- Closes the gear chamber of a robot's wrist, an oil bath without pressure.
- The housing's opening is 121 mm across. Round it is a flat machined face, about 142 mm across on its flats.
- Liquid gasket seals the joint, so the cover must stay flat between its fixings.
- Oil is filled and drained here, through two plugs with G1/8 threads, 8 mm long. The wrist may be serviced either way up.
- Gears turn close behind. Anything that reaches more than 2 mm inside must lie 50 mm or more from the centre, on the half away from the forearm.
- Splashes and cleaning outside.
- 1,500 a year, one per wrist.

This is a flat lid, and its thickness comes from the oil plugs. At 6 mm, a G1/8 thread of 0.907 mm pitch gets more than six turns, so no bosses are needed. An 8 mm plug then reaches 2 mm inside, as allowed.

I mill it from 6061-T6 plate. The outline follows the housing's face, 142 mm across the flats, which leaves a sealing land of about 10 mm round the opening. Seven M4 screws on a 131 mm circle press it down. They stand 57 mm apart, and each hole keeps at least 2.7 mm of land inside it and 2.9 mm outside.

The plugs lie 20 mm forward of the centre, 48 mm above and below it. That is 52 mm out, clear of the gears. Whichever way up the wrist stands, one is high for filling and one low for draining. Edges are tumbled and the plate painted, with its inner face and the plugs' threads masked: the gasket needs bare metal, and paint would flake into the oil.

The model, in FreeCAD:

```python
"""Wrist gear cover.

It stands upright, as on the wrist: the opening's centre lies on the Y axis, the inner face at y = 119 and the outer at y = 125.
The forearm is toward +X, and Z is up.
"""

import math
import FreeCAD as App
import Part
from FreeCAD import Vector

ORIGIN = (0, 0)


def polar(centre, radius, angle):
    return (centre[0] + radius * math.cos(math.radians(angle)), centre[1] + radius * math.sin(math.radians(angle)))


def ring(count, circle, centre=ORIGIN, start=0):
    return [polar(centre, circle / 2, start + 360 * k / count) for k in range(count)]


G18 = 9.73  # G1/8 pipe thread, ISO 228
CLEAR = {3: 3.4, 4: 4.5, 5: 5.5, 6: 6.6, 8: 9, 10: 11, 12: 13.5, 16: 18}  # ISO 273, medium
CHEEK = 71
CHEEK_FAR = 119
GEAR_COVER = 6
CHEEK_NOSE = [(29, CHEEK, 60), (-29, CHEEK, 68), (-CHEEK, 29, 68), (-CHEEK, -29, 68), (-29, -CHEEK, 68), (29, -CHEEK, 60)]
GEAR_COVER_SCREWS = ring(7, 131, start=-6)


def outline(corners, level):
    """A face at y = level through corners (x, z, radius)."""
    points = [Vector(x, level, z) for x, z, radius in corners]
    ends = []
    for k, here in enumerate(points):
        back = (points[k - 1] - here).normalize()
        ahead = (points[(k + 1) % len(points)] - here).normalize()
        radius, half = corners[k][2], back.getAngle(ahead) / 2
        crown = here + (back + ahead).normalize() * (radius / math.sin(half) - radius)
        ends.append((here + back * (radius / math.tan(half)), crown, here + ahead * (radius / math.tan(half))))
    edges = []
    for k, (start, crown, end) in enumerate(ends):
        edges.append(Part.LineSegment(ends[k - 1][2], start).toShape())
        edges.append(Part.Arc(start, crown, end).toShape())
    return Part.Face(Part.Wire(edges))


def hole(points, d):
    """Cylinders right through the cover, at points (x, z)."""
    return [Part.makeCylinder(d / 2, GEAR_COVER + 2, Vector(x, CHEEK_FAR - 1, z), Vector(0, 1, 0)) for x, z in points]


GEAR_COVER_OUTLINE = [*CHEEK_NOSE, (CHEEK, -29, 68), (CHEEK, 29, 68)]
OIL_PLUGS = [(-20, 48), (-20, -48)]

plate = outline(GEAR_COVER_OUTLINE, CHEEK_FAR).extrude(Vector(0, GEAR_COVER, 0))
result = plate.cut(hole(GEAR_COVER_SCREWS, CLEAR[4]) + hole(OIL_PLUGS, G18))
Part.show(result)
```
